When a breaker pole opens under fault, the arc should go from the contacts straight to the arc chute and not spread sideways. The shell is 15.4 mm wide there, the conductors only 8. Design a flat lining for both sides, one shape for both: twelve per switch, 240,000 a year.

Coordinates in mm, x up, y forward. The lining sits on two 1.8 pegs at (-0.5, 10) and (8.5, 20.5), whose shoulders stand 4.85 from the middle plane. The chute begins below x = -8.5. The arc runner slants from (-2, 2) to (11, 15), and the shell's rear wall is at y = 1.5.

Keep clear of two ribs: x -2.4 to -0.1 with y 19 to 24, and x 11.5 to 15 with y 12.9 to 14.4. A coil terminal lies in front of y = 24.75 for x below -3.5. The contact carrier turns in front of y = 25.8.

Vulcanised fibre suits this place: an arc that touches it draws gas from the surface, and that gas drives the arc on towards the chute. It comes as sheet, so the shield is simply cut with a die, 0.8 mm thick to suit the peg shoulders. Two of them narrow the way from 15.4 to 8.1 mm, just clear of the 8 mm conductors.

The outline covers everything between contacts and chute that the neighbours leave free. It ends at x = -8, half a millimetre above the chute. The 45° edge overlaps the slanting runner, so the arc can't slip round its side. One notch and one step pass the shell's ribs with 0.6 mm to spare. The lower limb stops at y = 23, behind the coil terminal, and the upper part at 25.5, behind the carrier's sweep.

The holes are 1.76 mm on 1.8 mm pegs, so the shield stays put while the pole is assembled.

The part in CadQuery (millimetres):

```python
"""Arc shield. Two of them narrow the way from the contacts to the chute; the gas that they give off drives the arc on."""

import cadquery as cq

FIBRE_T = 0.8  # sheet for arc chutes and insulation
TIGHT = 0.04  # the holes are this much smaller than the pegs, to hold the shield while the pole is assembled
SHIELD = [(-8, 1.8), (-0.5, 1.8), (10.5, 12.8), (10.5, 15), (15, 15), (15, 25.5), (0.5, 25.5), (0.5, 18.4), (-3, 18.4), (-3, 23), (-8, 23)]
SHIELD_PEGS = [(-0.5, 10), (8.5, 20.5)]
SHIELD_PEG_D = 1.8

result = (
    cq.Workplane("XY")
    .polyline(SHIELD)
    .close()
    .extrude(FIBRE_T / 2, both=True)
    .edges("|Z")
    .fillet(0.5)
    .pushPoints(SHIELD_PEGS)
    .circle((SHIELD_PEG_D - TIGHT) / 2)
    .extrude(FIBRE_T, both=True, combine="cut")
)
```
